Inside the robot's telescopic forearm a bronze nut slides along a fixed tube and must not turn. Your part, fixed in the tube, guides it.

Lengths count from the tube's rear end. The tube has a 70 mm bore and a 5 mm wall, with 4.5 mm holes along the bottom at 200, 370 and 540 mm. M4 × 10 screws come in there over 0.8 mm washers. The nut is 30 mm long and travels between 2 and 532 mm. Its slot is 10.3 mm wide, with the floor 30.3 mm from the tube's axis. A sliding tube of 60 mm outside diameter follows the nut and must pass over the part. A bush fills the mouth from 616 mm on.

The usual torque is up to 55 N m; a sideways knock at the gripper can bring 150 N m. Greased, some damp. 20 a year.

This is a straight bar, so I buy the section: drawn flat bar in stainless steel, 10 × 4 mm, sawn to 570 mm. That covers the nut's whole travel and ends 46 mm short of the bush.

Lying in the bore on its two lower edges, the bar's underside is 34.6 mm from the axis and its top 30.6 mm. So it clears the slot's floor by 0.3 mm and the sliding tube by 0.6 mm. A 5 mm bar would touch the tube.

Three M4 threads go right through. After washer, wall and the small gap under the bar, the screws reach 3.8 mm into its 4 mm, and none stands proud. Epoxy fills the gap from end to end. A 150 N m knock gives 4.7 kN; over the nut's 30 mm alone that is 16 MPa in the bond, and the bar spreads it further.

The part in CadQuery (millimetres):

```python
"""Tube key. The tube's rear end is at x = -120 and its mouth lies toward -x; z = 0 is the bar's underside, and +z points to the tube's axis."""

import cadquery as cq

TUBE_REAR = -120
SCREW_END = -690
KEY_SCREWS = (-320, -490, -660)
KEY_W = 10
KEY_T = 4


def make_tube_key():
    return (
        cq.Workplane("XY")
        .moveTo((SCREW_END + TUBE_REAR) / 2, 0)
        .rect(TUBE_REAR - SCREW_END, KEY_W)
        .extrude(KEY_T)
        .cut(
            cq.Workplane("XY")
            .pushPoints([(x, 0) for x in KEY_SCREWS])
            .circle(4 / 2)
            .extrude(KEY_T)
        )
    )


result = make_tube_key()
```
